This shaft carries a track's drive wheel and takes its torque from a chain sprocket. Datum: the middle of the wheel hub; plus is outboard.

- Hub: −71 to +71, bore 35, 10 mm key, 80 long.
- Inboard, in a row: a spacer to −91.5, a bearing ring to −134.4, a sprocket to −179.4 with a 10 mm key. The spacer bores 36, ring and sprocket 35. An M12 end screw with a washer clamps the row.
- Outboard: a second bearing ring, nominally +91.5 to +134.4. It sits on a welded wall and may end up 4.3 mm either way.
- Two M6 set screws lock each bearing ring to the shaft. They are tightened last.
- Ball rows at ±109; chain line at −157.

The shaft goes in from outboard through a 50 mm hole. Neither bearing may be preloaded along the shaft. Peak: 620 N·m, 8 kN of chain pull, 6.3 kN on the wheel. Wet soil. 60 a year.

Clamping both bearings would force the wall's error into them, so only the inner one locates the shaft. The end screw pulls sprocket, ring, spacer and hub against a collar, 45 mm across, from +71 to +86.5. The outer ring slides on a plain h8 journal until its set screws are tightened, so it takes its place from the wall first. It stands 5 mm clear of the collar; at worst 0.7 mm remains. The journal runs on to +142.4, so the ring always has its full seat.

The collar passes the 50 mm hole with 2.5 mm all round. The inboard end stops 1 mm inside the sprocket, so the washer clamps the row and not the shaft.

The worst section is the keyseat in the middle of the hub, if the hub lends no stiffness: 192 N·m from the chain and 343 from the wheel make 150 MPa in bending. With 80 MPa of torsion that is 204 combined, against about 300 for C45. It is turned, keyseated, tapped and zinc plated.

The model, in build123d:

```python
"""Drive shaft. The end screw clamps chain sprocket, inner bearing, spacer and wheel against its collar, so that bearing alone locates it.
The outer bearing slides on the plain h8 journal beyond the collar, outboard at +Z."""

from build123d import *

Z = Vector(0, 0, 1)
PITCH = {3: 0.5, 4: 0.7, 5: 0.8, 6: 1, 8: 1.25, 10: 1.5, 12: 1.75, 16: 2, 20: 2.5}
BEAM_W = 180
FLANGE_RING = (1.5, 44.4)
SHAFT_D = 35
KEY = (10, 8)
WHEEL_KEY = 80
KEY_DEPTH = 5
HUB_L = 142
HUB_SPACER, RING_END = (45, 36, BEAM_W / 2 + FLANGE_RING[0] - HUB_L / 2), BEAM_W / 2 + FLANGE_RING[1]  # outside, bore and length between hub and inner bearing
RING_FLOAT, SHAFT_PROUD = 5, 8  # the outer bearing stands free of the shaft's collar and short of its end, and takes its place from the welded cheek
COLLAR_D, COLLAR_L, COLLAR_ROOT, COLLAR_EDGE = HUB_SPACER[0], HUB_SPACER[2] - RING_FLOAT, 0.8, 0.5  # the wheel's shoulder on the shaft
SPROCKET_L = 45


def blind_threads(d, points, along, depth):
    """Tapped to depth; the drill goes five pitches deeper and leaves its point."""
    r, floor = (d - PITCH[d]) / 2, depth + 5 * PITCH[d]
    hole = Solid.revolve(half_section([(0, 0), (d / 2, 0), (d / 2, depth), (r, depth), (r, floor), (0, floor + 0.6 * r)]), 360, Axis.Z)
    add([Plane(p, z_dir=along) * hole for p in points], mode=Mode.SUBTRACT)


def outline(points, radii=None):
    """A face through points; radii rounds its corners, one number for each."""
    face = Face(Wire.make_polygon(points))
    for point, r in zip(points, radii or ()):
        if r:
            face = face.fillet_2d(r, [face.vertices().sort_by_distance(Vector(point))[0]])
    return face


def half_section(points):
    """The (radius, height) outline of a round piece, to revolve about Z."""
    return outline([(r, 0, z) for r, z in points])


SHAFT_END, SHAFT_TOP = RING_END + SPROCKET_L - 1, RING_END + SHAFT_PROUD
KEYSEATS = [(-WHEEL_KEY / 2, WHEEL_KEY / 2), (-SHAFT_END - KEY[0], KEY[0] / 2 - RING_END)]  # the second runs out at the end

r, collar, low, high = SHAFT_D / 2, COLLAR_D / 2, HUB_L / 2, HUB_L / 2 + COLLAR_L
with BuildPart() as part:
    revolve(half_section([(0, -SHAFT_END), (r - 1, -SHAFT_END), (r, 1 - SHAFT_END), (r, low), (collar, low), (collar, high), (r, high),
                          (r, SHAFT_TOP - 1), (r - 1, SHAFT_TOP), (0, SHAFT_TOP)]), Axis.Z)
    roots, rims = part.edges().filter_by(GeomType.CIRCLE).filter_by_position(Axis.Z, low - 1, high + 1).group_by(SortBy.RADIUS)
    fillet(roots, COLLAR_ROOT)
    chamfer(rims, COLLAR_EDGE)
    with BuildSketch(Plane.YZ.offset(r - KEY_DEPTH)):
        for low, high in KEYSEATS:
            with Locations((0, (low + high) / 2)):
                SlotOverall(high - low, KEY[0], rotation=90)
    extrude(amount=KEY[1], mode=Mode.SUBTRACT)
    blind_threads(12, [(0, 0, -SHAFT_END)], Z, 28)

result = part.part
```
